- Spacer and fixing point between a console's front cover and the frame bracket behind it.
- Datum: the bracket's front face, on the axis of one of its holes.
- Bracket: steel web, 2 mm thick, with a 7 mm hole that can be reached from behind.
- Cover: vacuum-formed ABS, 3 mm thick and painted outside, so nothing may come through it. On the axis its inner face is 15 mm in front of the datum, and it is tilted 6.5 degrees to the web.
- Covers vary, and the fixing may end up 1.5 mm off the axis.
- Load: 60 N, push or pull, all on one fixing.
- The cover comes off for service, so the joint must survive repeated opening.
- 600 a year.

Nothing may pierce the painted cover, so the boss is glued to it. ABS rod bonds well to an ABS skin and needs no tool: saw it, mitre one end, drill the other.

The rod is 18 mm in diameter. That gives a bond of about 254 mm², so 60 N of pull is 0.24 MPa on the adhesive. It also covers the web's 7 mm hole with a wide ring, even when the boss sits 1.5 mm off.

On its axis it is 14.9 mm long, which leaves 0.1 mm for adhesive. The glued end is cut at 6.5 degrees to lie flat on the skin.

A thread in plastic would wear with repeated opening, so a 5 mm bore, 8 mm deep, takes a heat-set brass M4 insert. Nearly 7 mm of solid rod remains between the bore and the cover.

CAD program (build123d, mm):

```python
"""Chest boss."""

import math
from build123d import *

BOSS_D = 18
INSERT_D = 5
BOSS_BORE = 8
BOSSES = {"chest": (14.9, 6.5, -153), "waist": (19.2, 18, -134), "hem": (23.5, 29, -118), "arm": (13.3, 5, -90), "hip": (29.4, 16, -95), "pod": (29.1, 2.5, -117), "display": (11.8, 0, 0)}
UP = (Align.CENTER, Align.CENTER, Align.MIN)


def cos(degrees):
    return math.cos(math.radians(degrees))


def sin(degrees):
    return math.sin(math.radians(degrees))


kind = "chest"

length, slant, _ = BOSSES[kind]
with BuildPart() as rod:
    Cylinder(BOSS_D / 2, length + BOSS_D, align=UP)
    split(bisect_by=Plane((0, 0, length), z_dir=(-sin(slant), 0, cos(slant))), keep=Keep.BOTTOM)
    Cylinder(INSERT_D / 2, BOSS_BORE, align=UP, mode=Mode.SUBTRACT)

result = rod.part
```
